Job: support the edge of a lute's soundboard along the left rim, and carry the ends of the braces under it.

Heights are measured down from the soundboard's underside, lengths from the tail. The rim stave is 2.2 mm thick at its upper edge and leans in by 5.3 degrees. Its inside runs from the tail block, at 50 mm radius, along a flat to 65 mm, then through arcs of 102 mm (65 degrees), 232 mm (25 degrees) and 427 mm to the neck block at 445 mm.

Brace ends arrive at 90, 130, 178, 245, 300, 355 and 405 mm. They are 6, 6, 5, 5, 5, 6 and 6 mm wide and 6 mm high, except the third, which is 5 mm. Those at 90 and 130 mm press down with 19 N each, all the time. The soundboard needs at least 4 mm of glue land, and a 1 mm edging takes the outermost part of the rim. 150 a year.

The rim stave alone would leave the soundboard 2.2 − 1 = 1.2 mm of land. A 3 mm lining brings that to 4.2 mm. It is mahogany strip, bent hot to the stave's inside curve and planed level with the rim.

It reaches down to the stave's middle line, so its depth follows the bowl: 16.6 mm at the belly and under 5 mm at the tail. That is enough for a notch under every brace. The shallowest place is the brace at 405 mm, where about 3 mm remains under the notch.

The notches are as deep as the brace ends and 0.2 mm wider, so the braces drop in with room for glue. A deep brace bears on 6 × 3 = 18 mm², and 19 N gives about 1 MPa. The lining ends about 2 mm short of the neck block, so its length needs no exact fit.

The part in CadQuery (millimetres):

```python
"""Left lining. side: 1 for the left, -1 for the right, as seen from behind. It doubles the rim rib's upper half, and its notches carry the braces."""

import math

import cadquery as cq

BODY_L, HEEL_R = 490, 29
BOWL_ARCS = ((105, 65), (235, 25), (430, 47))  # radius and angle, from the tail on
RIBS, RIB_T = 17, 3
RIB_ANGLE = 180 / RIBS
TAIL_R = 50
LINING_T, LINING_ARC, BRACE_PLAY = 3, 41.5, 0.2  # inside the rim, from block to block
BRACES = {"Tail": (90, 6, 18), "Bridge": (130, 6, 18), "Low": (178, 5, 5), "Middle": (245, 5, 12),
          "Side": (300, 5, 12), "Upper": (355, 6, 12), "Neck": (405, 6, 12)}  # place, width, height
BRACE_END = 6


def polar(length, angle):
    return cq.Vector(length * math.cos(math.radians(angle)), length * math.sin(math.radians(angle)), 0)


def chain(start, heading, steps, inset=0):
    """Tangent lines (length, 0) and left-hand arcs (radius, angle), set off to their left by inset."""
    at = cq.Vector(*start) + polar(inset, heading + 90)
    edges = []
    for size, angle in steps:
        if angle:
            radius = size - inset
            center = at + polar(radius, heading + 90)
            middle = center + polar(radius, heading - 90 + angle / 2)
            end = center + polar(radius, heading - 90 + angle)
            edges.append(cq.Edge.makeThreePointArc(at, middle, end))
        else:
            end = at + polar(size, heading)
            edges.append(cq.Edge.makeLine(at, end))
        at, heading = end, heading + angle
    return edges


def band(a, b):
    return cq.Wire.assembleEdges([
        *a,
        cq.Edge.makeLine(a[-1].endPoint(), b[-1].endPoint()),
        *b,
        cq.Edge.makeLine(a[0].startPoint(), b[0].startPoint()),
    ])


BELLY = chain((0, 0), 0, BOWL_ARCS)
BELLY_END, BELLY_WAY = BELLY[-1].endPoint(), polar(1, sum(angle for _, angle in BOWL_ARCS))
SHOULDER = (BODY_L - BELLY_END.y) / BELLY_WAY.y
TAIL_FLAT = HEEL_R - BELLY_END.x - SHOULDER * BELLY_WAY.x


def lining_path():
    return ((TAIL_FLAT - TAIL_R, 0), *BOWL_ARCS[:-1], (BOWL_ARCS[-1][0], LINING_ARC))


side = 1

profile = band(*[chain((TAIL_R, 0), 0, lining_path(), inset) for inset in (RIB_T, RIB_T + LINING_T)])
lining = (
    cq.Workplane("XY")
    .newObject([profile])
    .toPending()
    .extrude(HEEL_R)
    .rotate((0, 0, 0), (0, 1, 0), RIB_ANGLE / 2)
    .cut(cq.Workplane("XY").box(2 * BODY_L, 4 * BODY_L, 2 * HEEL_R, centered=(True, True, False)))
)
for y, width, height in BRACES.values():
    lining = lining.cut(
        cq.Workplane("XY", origin=(0, y, 0)).box(BODY_L, width + BRACE_PLAY, 2 * min(height, BRACE_END))
    )
if side < 0:
    lining = lining.mirror("YZ")

result = lining
```
